- Ties a drone's two decks together beside a rear leg, so that they bend as one box.
- Datum: craft centre, x forward, y outward, mm. The decks' inner faces are 50 apart.
- Each 2 mm deck has M4 clearance holes at x −179, y 122 and 173. The frame's standard screw is M4 × 8.
- Room: a side beam's face at y 114; a leg's spacer from y 186; an antenna nut reaching back to x −171.2; a deck window starting at x −184.
- The leg stands at y 191 and brings up to 120 N when the loaded craft rests on it.
- Outdoors, fertiliser dust and spray.
- 10,000 a year; the same piece serves left and right.

Two decks that share bending need a shear tie with threads at both faces. A channel does this in one piece: a 3 mm back and 6 mm flanges, 50 mm high and 12 mm wide. An M4 × 8 screw passes the 2 mm deck and fills the 6 mm flange. A channel folded from 3 mm sheet would give only half that thread.

The section is constant, so it is extruded in 6063-T6, sawn to 65 mm, drilled, tapped and anodised. That length runs from y 115 to 180, between beam and spacer. The flat back stands at x −171.5, just clear of the antenna nut, and the open side faces the window.

The load is light: 120 N over a 50 mm depth is 2.4 N/mm, or about 156 N along the piece, so 78 N a screw. The holes sit 7.5 mm from the back and 7 mm from each end. Since the two ends are alike, one piece fits both sides.

The part in build123d (millimetres):

```python
"""Rear web. The origin is the middle of its back, halfway between the decks; x runs along the piece, which is the craft's y, and y points to the craft's rear."""

import math
from build123d import *

ARM_Z = 286
DECK_GAP = 50
TAIL_X, DECK_Y = -274, 208
BEAM_W = 12
BEAM_WEB = 3
BEAM_FLANGE = 6
BEAM_HOLE = 7.5
BEAM_FRONT = 100
BEAM_SCREWS, REAR_SCREWS, MIDDLE_SCREWS = (-200, -130, -40, 88), (-168, -70, 70, 168), (-60, 60)
FRONT_WEB, REAR_WEB, WEB_END = (159, 171.5, 126), (-171.5, 147.5, 65), 7  # the middle of its back, and its length
UP = (0, 0, 1)


def tan(angle):
    return math.tan(math.radians(angle))


def both(half):
    """A half outline and its mirror image across the x axis."""
    return list(half) + [(p[0], -p[1], *p[2:]) for p in reversed(half)]


def outline(points, plane=Plane.XY, r=0, inset=0):
    """Sketch of a polygon, moved inward by inset. Corners take r, or the radius that stands third in their point."""
    if sum(a[0] * b[1] - b[0] * a[1] for a, b in zip(points, points[1:] + points[:1])) < 0:
        points = points[::-1]
    corners = []
    for a, b, c in zip(points[-1:] + points[:-1], points, points[1:] + points[:1]):
        come, go = Vector(b[0] - a[0], b[1] - a[1]).normalized(), Vector(c[0] - b[0], c[1] - b[1]).normalized()
        inward = Vector(-come.Y - go.Y, come.X + go.X) / (1 + come.dot(go))
        radius = b[2] if len(b) > 2 else r
        corners.append((Vector(b[0], b[1]) + inward * inset, radius and radius - math.copysign(1, come.cross(go).Z) * inset))
    with BuildSketch(plane) as sketch:
        Polygon(*[(p.X, p.Y) for p, _ in corners], align=None)
        for p, radius in corners:
            if radius > 0:
                fillet(sketch.vertices().sort_by_distance(p)[0], radius)
    return sketch.sketch


def pad(points, plane, depth, draft=0, r=0, inset=0, mode=Mode.ADD):
    """Feature: an outline drawn out from its plane, narrowing by the draft."""
    extrude(outline(points, plane, r, inset), amount=depth, taper=draft, mode=mode)


def post(at, d, height, draft=0, way=UP, mode=Mode.ADD):
    """Feature: a round boss, d across at its root and narrowing by the draft."""
    plane, tip = Plane(at, z_dir=way), d / 2 - height * tan(draft)
    add(Solid.make_cone(d / 2, tip, height, plane) if draft else Solid.make_cylinder(d / 2, height, plane), mode=mode)


def hole(at, d, depth, draft=0, way=UP):
    """Feature: a hole, d across at its mouth."""
    post(at, d, depth, draft, way, Mode.SUBTRACT)


WEBS = [(piece, length, Location((x, side * y, ARM_Z), (0, 0, turns[side > 0]))) for piece, (x, y, length), turns in (("Front web", FRONT_WEB, (0, 180)), ("Rear web", REAR_WEB, (90, 90))) for side in (-1, 1)]
BEAM_SECTION = both([(0, DECK_GAP / 2), (BEAM_W, DECK_GAP / 2), (BEAM_W, DECK_GAP / 2 - BEAM_FLANGE), (BEAM_WEB, DECK_GAP / 2 - BEAM_FLANGE, 2)])
BEAMS = {"side": (TAIL_X + BEAM_W + 0.5, BEAM_FRONT, BEAM_SCREWS), "rear": (-DECK_Y + 3, DECK_Y - 3, (*REAR_SCREWS, 0)), "middle": (MIDDLE_SCREWS[0] - 15, MIDDLE_SCREWS[1] + 15, MIDDLE_SCREWS),
         **{piece: (-length / 2, length / 2, (WEB_END - length / 2, length / 2 - WEB_END)) for piece, length, _ in WEBS}}


def beam(start, end, screws):
    """A channel along x, its back at y = 0 and its open side toward +y."""
    with BuildPart() as channel:
        pad(BEAM_SECTION, Plane.YZ.offset(start), end - start, r=0.6)
        for x in screws:
            hole((x, BEAM_HOLE, -DECK_GAP / 2), 4, DECK_GAP)
    return channel.part


result = beam(*BEAMS['Rear web'])
```
